Turning a handle clockwise must shut a diaphragm valve in two turns by pushing a square-guided nut 4 mm away from the hand, and the valve must then stay where it is left. The datum is the rear face of a thrust washer, 12.2 × 19 × 1 mm; ahead of it lie a 12 mm bearing bore from 1 to 5 mm and the handle's 12 mm bore from 5.1 to 18.5 mm, with a 4 mm cross pin at 9 mm, and behind it a 20 mm bore beyond which the nut's M14 × 2 thread begins at 7 mm when shut and 3 mm when open, 12 mm long with a floor 3 mm beyond. Five valves a box make 200 a year, all in hydrofluoric acid vapour in an exhausted cabinet at 15 to 40 °C, with 1.4 N m in normal use and 5 N m from a strong hand.

Since the spindle stays in place and the nut travels, a right-hand thread would open the valve clockwise. The M14 × 2 thread is therefore left-handed. Its lead angle is only 2.9 degrees, so with ordinary friction the liquid can't turn it back.

I turn it from PEEK rod, which needs no coating against the faint vapour in an exhausted cabinet. Strong hydrofluoric acid attacks PEEK, though, so a spindle that has been wetted through a split diaphragm must be replaced before the valve is used again. The weakest section is the 11.9 mm shaft at its 4 mm pin hole: 5,000 N mm / (π × 11.9³ / 16 − 4 × 11.9² / 6) = 21 MPa of shear, under half of PEEK's strength.

A 19 mm collar, 2.5 mm thick, carries the thrust over the washer's full face. Behind it the thread ends in a relief 3 mm long and 11 mm in diameter. This lets the open nut come within 0.5 mm of the collar without jamming on the thread's run-out. The tip tapers over 1.5 mm to start in the nut.

CAD program (OpenSCAD, mm):

```openscad
// Spindle. z runs toward the hand; the brief's datum, the thrust washer's rear face, lies at z = THRUST_Z.

$fn = 96;

SPINDLE_THREAD = 14;
SPINDLE_TIP = 40.5;
SPINDLE_D = 12;
SPINDLE_TOP = 73;
THRUST_D = 19;
THRUST_Z = 55;
SPINDLE_RELIEF_D = 11;
SPINDLE_RELIEF = [49.5, 52.5];
HANDLE_PIN_D = 4;
HANDLE_PIN_Z = 64;

r = SPINDLE_D / 2 - 0.05;
relief = SPINDLE_RELIEF_D / 2;
thread_end = SPINDLE_RELIEF[0];
collar = SPINDLE_RELIEF[1];
eps = 1;

// A closed outline of radii and heights, to be revolved about z.
module half_section() {
    polygon([
        [0, SPINDLE_TIP],
        [relief, SPINDLE_TIP],
        [SPINDLE_THREAD / 2, SPINDLE_TIP + 1.5],
        [SPINDLE_THREAD / 2, thread_end],
        [relief, thread_end],
        [relief, collar],
        [THRUST_D / 2, collar],
        [THRUST_D / 2, THRUST_Z],
        [r, THRUST_Z],
        [r, SPINDLE_TOP - 0.5],
        [r - 0.5, SPINDLE_TOP],
        [0, SPINDLE_TOP]
    ]);
}

module spindle() {
    difference() {
        rotate_extrude() half_section();
        translate([0, 0, HANDLE_PIN_Z])
            rotate([0, 90, 0])
                cylinder(d = HANDLE_PIN_D, h = SPINDLE_D + 2 * eps, center = true);
    }
}

spindle();
```
